Along each side of a floor robot's scrubbing deck runs a rubber blade in an upright steel holder, and loose things such as cable ends can catch on the holder's leading end. This part turns them outward, past the blade. It mounts on the holder's inner face, where two M4 threads sit one above the other, 16 mm apart and 9 mm behind the leading end; the holder is 46 mm high there and the lower thread is 16 above its lower edge. From its inner face outward, holder, blade and clamping strip are together 10 mm thick. Allow for 100 N at the foremost point. The robot's bumper begins 22 mm ahead of the holder. It works in dirty water and gets scraped. 240 pieces a year.

A slanted face ahead of the holder's end is all that is needed. I bend a strip of 2 mm sheet once: a flat tab, which takes the two screws and runs on to 12 mm ahead of the holder, and a wing that is folded back from there, outward at 45°. Whatever meets the wing slides out along it.

The wing ends 12 mm outside the holder's inner face. If it ended at that face, the 10 mm of holder, blade and strip outside it would stand bare, and what slides out would be led onto the very end that it should pass. The wing stays 2 mm ahead of that end, so that blade and strip still come off outward. The fold is round, so what meets its inner 4 mm may slip inward instead; it then passes the holder's end on the inside, over the tab and its screws.

The foremost point is the fold, 21 mm from the screws, and the holes leave 35 mm of the height. Even if the 100 N push square to the tab, they give only 2.1 N m on a section of 23 mm³, or 90 MPa. Stainless 304 yields at about 210, so it takes that without staying bent. I also choose it because paint would soon be scraped off here; it is only passivated.

The strip is 44 mm high, to cover the end. It lies within the holder's 46, level with its upper edge, so nothing sticks out above or below. It is centred on the screws, so one nose fits either side of the robot; only the lowest 2 mm of the holder's end stay bare, where its corner is rounded. Two 4.5 mm holes for M4 screws stop the nose from turning and let it be replaced when bent.

CAD program (CadQuery, mm):

```python
"""Blade nose. The origin lies midway between the screws, on the holder's inner face; x runs to the rear, y along the holder's height and z inward."""

import math
import cadquery as cq

CLEAR = {3: 3.4, 4: 4.5, 5: 5.5, 6: 6.6, 8: 9, 10: 11}  # clearance holes

BLADE_X = (-228, 235)
NOSE_SCREWS = [(-219, 97), (-219, 113)]

x, z = BLADE_X[0] - NOSE_SCREWS[0][0], (NOSE_SCREWS[1][1] - NOSE_SCREWS[0][1]) / 2
t = 2  # sheet thickness
r = 2  # inner bend radius
bend = x - 12.8 + r * math.tan(math.radians(67.5))  # the bend's axis is at (bend, -r)
s = math.sqrt(0.5)

nose = (
    cq.Workplane("XZ")
    # the wing is folded back outward, ahead of the holder's end at x
    .moveTo(8, 0)
    .lineTo(bend, 0)
    .threePointArc((bend - r, -r), (bend - r * s, -r - r * s))
    .lineTo(x - 2.2, -10.6)
    .lineTo(x - 2.2 - t * s, -10.6 - t * s)
    .lineTo(bend - (r + t) * s, -r - (r + t) * s)
    .threePointArc((bend - r - t, -r), (bend, t))
    .lineTo(8, t)
    .close()
    .extrude(22, both=True)
    .faces(">Z")
    .workplane(origin=(0, 0, 0))
    .pushPoints([(0, -z), (0, z)])
    .hole(CLEAR[4])
)

result = nose
```
